- Joins a robot's tool flange to its last joint.
- Datum: the axis and the tool flange's rear face, z = 0; the joint lies toward plus z.
- Tool flange: 75 mm outside, with a 54 mm pocket to centre in. Ten M2.5 threads on 63 mm, every 30° from 45° to 165° and from 225° to 345°.
- Joint flange: 70.9 mm across, front face at z = 6.5, to be centred over 5 mm. It has ten keyholes for M3 hexagon screws on 62 mm, every 30° except 0° and 180°. The screws, 12 mm long, must stand in this part before the joint is fitted; their heads clamp at z = 13.
- A radial M2.5 screw with a 4.5 mm head sits in the joint flange at 0°, z = 9, and is tightened from outside.
- Peak torque 34 N m. Wires pass through the middle.
- 300 a year.

Both sets of screws share nearly the same circle, so I interleave them 15° apart. The ten M2.5 screws go in first, countersunk into the floor so that the joint flange lies flat over them. The ten M3 threads run right through the 6.5 mm floor. A 12 mm screw whose head clamps at z = 13 reaches 5.5 mm into it, nearly twice its diameter, which is enough in 6061. At peak torque each M3 carries 34 / 0.031 / 10 = 110 N.

A 71 mm recess, 5 mm deep, centres the joint flange. On the other side a 53.97 mm register, 1.5 mm long, fits the tool flange's pocket. The rim has a 4.6 mm notch at 0° for the radial screw's head, and the 48 mm bore leaves room for wires.

I turn the ring from tube, since the middle would be waste, then drill, tap and anodise it.

CAD program (CadQuery, mm):

```python
"""Tool ring, in the last joint's coordinates: the tool flange's rear face, the brief's z = 0, lies at z = -65 here; plus z runs toward the joint in both."""

import math
import cadquery as cq

CLEAR = {2: 2.4, 2.5: 2.9, 3: 3.4, 4: 4.5, 5: 5.5, 6: 6.6, 8: 9}
CAP_HEAD = {2: 3.8, 2.5: 4.5, 3: 5.5, 4: 7, 5: 8.5, 6: 10, 8: 13}      # ISO 4762
SUNK_HEAD = 2.24            # ISO 10642, times the thread
FIT = 0.03                  # off the shaft at a pilot
LOCATING = 2.5
REGISTER = 1.5


def ring_of(d, angles):
    return [(d / 2 * math.cos(math.radians(a)), d / 2 * math.sin(math.radians(a))) for a in angles]


def evenly(count, start=0):
    return [start + 360 * k / count for k in range(count)]


nose_d, seam = 75, 53.5
recess, pilot_d, screw, divisions, coupling_pcd = 5, 71, 3, 12, 62
nose_r, pilot_r = nose_d / 2, pilot_d / 2
flange_face = -seam - recess
coupling = ring_of(coupling_pcd, [a for a in evenly(divisions) if a % 180])

TOOL_RING_Z, TOOL_RING_BORE = -65, 48
TOOL_ROOM_D = 54
TOOL_SCREWS = ring_of(63, [a for a in evenly(12, 15) if a not in (15, 195)])

register, bore_r = (TOOL_ROOM_D - FIT) / 2, TOOL_RING_BORE / 2
tool_ring_profile = [
    (bore_r, TOOL_RING_Z - REGISTER),
    (register - 0.3, TOOL_RING_Z - REGISTER),
    (register, TOOL_RING_Z - REGISTER + 0.3),
    (register, TOOL_RING_Z),
    (nose_r - 0.3, TOOL_RING_Z),
    (nose_r, TOOL_RING_Z + 0.3),
    (nose_r, -seam),
    (pilot_r + 0.4, -seam),
    (pilot_r, -seam - 0.4),
    (pilot_r, flange_face),
    (bore_r + 0.5, flange_face),
    (bore_r, flange_face - 0.5),
]

locating_notch = (
    cq.Workplane("XY", origin=(nose_r + 1, 0, flange_face))
    .box(9, CAP_HEAD[LOCATING] + 0.1, recess, centered=(True, True, False))
)

ring = (
    cq.Workplane("XZ")
    .polyline(tool_ring_profile)
    .close()
    .revolve(360, (0, 0, 0), (0, 1, 0))
    .copyWorkplane(cq.Workplane("XY", origin=(0, 0, flange_face)))
    .pushPoints(coupling)
    .hole(screw)
    .copyWorkplane(cq.Workplane("XY", origin=(0, 0, flange_face)))
    .pushPoints(TOOL_SCREWS)
    .cskHole(CLEAR[2.5], SUNK_HEAD * 2.5, 90)
    .cut(locating_notch)
)

result = ring
```
